Each pole of a 60 A, 600 V switch has one moving blade, moulded into a plastic rotor. At three per switch we need 6,000 a year.

Measure up and forward from the rotor's axis, switch ON. The rotor's shaft is 14 mm thick, and swells to 20 mm round each blade. Two spring jaws open forward and are made for 3 mm metal. They grip along a line 1.5 mm in front of the axis. The line jaw spans 35 to 47 mm above the axis, and its lips end 5.7 mm in front. The hinge jaw spans 14 to 26 mm below.

To open, the upper end swings forward by 48°. It must leave the line jaw tip last, because steel arc plates stand beyond the tip, and end at least 15 mm from the jaw. The hinge jaw must keep its grip throughout. A cover lies 42 mm in front of the axis.

The blade enters the jaw quickly and must spread it without stubbing.

Copper carries the current with little loss, and at 6,000 a year the outline is worth a blanking tool. The strip is 3 mm thick to suit the jaws. Silver plating keeps the sliding contacts good.

The blade is 12 mm wide. Its smallest section, at the bevelled waist, is 9 × 3 − 2.4 = 24.6 mm², or 2.4 A/mm² at 60 A. A 3 mm hole on the axis fills with plastic and locks the blade in the rotor.

The rear edge slopes back from 3 mm behind the axis at the waist to 8 mm at the tip, so the tip parts last. The waist also widens the open gap, to over 18 mm.

This sloping edge is ground at 15° on both faces to a 1.4 mm land, which wedges the jaw open.

Near the tail a lobe stands up to 20 mm forward. As the blade turns, the lobe swings into the hinge jaw and takes over from the tail.

The model, in OpenSCAD:

```openscad
// Contact blade, lying flat: from the rotor's axis, X runs up and Y forward, with the switch ON.

$fn = 96;
eps = 0.01;

HEAVY = 3;
BLADE_W = 12;
BLADE_TIP = 47;
BLADE_TAIL = 26;
BLADE_EDGE = [[30, -3], [BLADE_TIP, -8]];  // the tip leaves the jaw last, and draws the arc at the arc plates
BLADE_LAND = 1.4;
BLADE_BEVEL = 15;

bevelled = true;

waist = BLADE_EDGE[0];
tip = BLADE_EDGE[1];
rise = (HEAVY - BLADE_LAND) / 2;

function unit(v) = v / norm(v);

// The arc of radius r that rounds corner p between its neighbours a and b.
function rounded(a, p, b, r) =
    let (
        u = unit(a - p),
        v = unit(b - p),
        half = acos(u * v) / 2,
        centre = p + unit(u + v) * r / sin(half),
        from = p + u * r / tan(half) - centre,
        start = atan2(from[1], from[0]),
        sweep = sign(cross(p - a, b - p)) * (180 - 2 * half),
        steps = ceil($fn * abs(sweep) / 360) + 1
    )
    [for (i = [0 : steps]) centre + r * [cos(start + sweep * i / steps), sin(start + sweep * i / steps)]];

// A polygon; the third number rounds that corner.
module outline(corners) {
    n = len(corners);
    xy = [for (c = corners) [c[0], c[1]]];
    polygon([for (i = [0 : n - 1])
        each rounded(xy[(i + n - 1) % n], xy[i], xy[(i + 1) % n], corners[i][2])]);
}

module bevel() {
    along = tip - waist;
    translate([waist[0], waist[1], 0])
        rotate([0, 0, atan2(along[1], along[0])])
            rotate([0, 90, 0])
                linear_extrude(height = norm(along))
                    for (side = [0, 1])
                        mirror([side, 0])
                            polygon([
                                [BLADE_LAND / 2, 0],
                                [BLADE_LAND / 2, -1],
                                [HEAVY / 2 + eps, -1],
                                [HEAVY / 2 + eps, (rise + eps) / tan(BLADE_BEVEL)]
                            ]);
}

module blade() {
    difference() {
        linear_extrude(height = HEAVY, center = true)
            difference() {
                outline([
                    [-BLADE_TAIL, -BLADE_W / 2, 3],
                    [12, -BLADE_W / 2, 6],
                    [waist[0], waist[1], 3],
                    [tip[0], tip[1], 1.5],
                    [BLADE_TIP, BLADE_W / 2, 1.5],
                    [-6, BLADE_W / 2, 1.5],
                    [-8, 20, 3],
                    [-20, 18, 6],
                    [-BLADE_TAIL, BLADE_W / 2, 6]
                ]);  // the lobe follows the tail into the hinge jaw, which so grips the blade all the way
                circle(d = 3);  // keys it in the rotor
            }
        if (bevelled)
            bevel();
    }
}

blade();
```
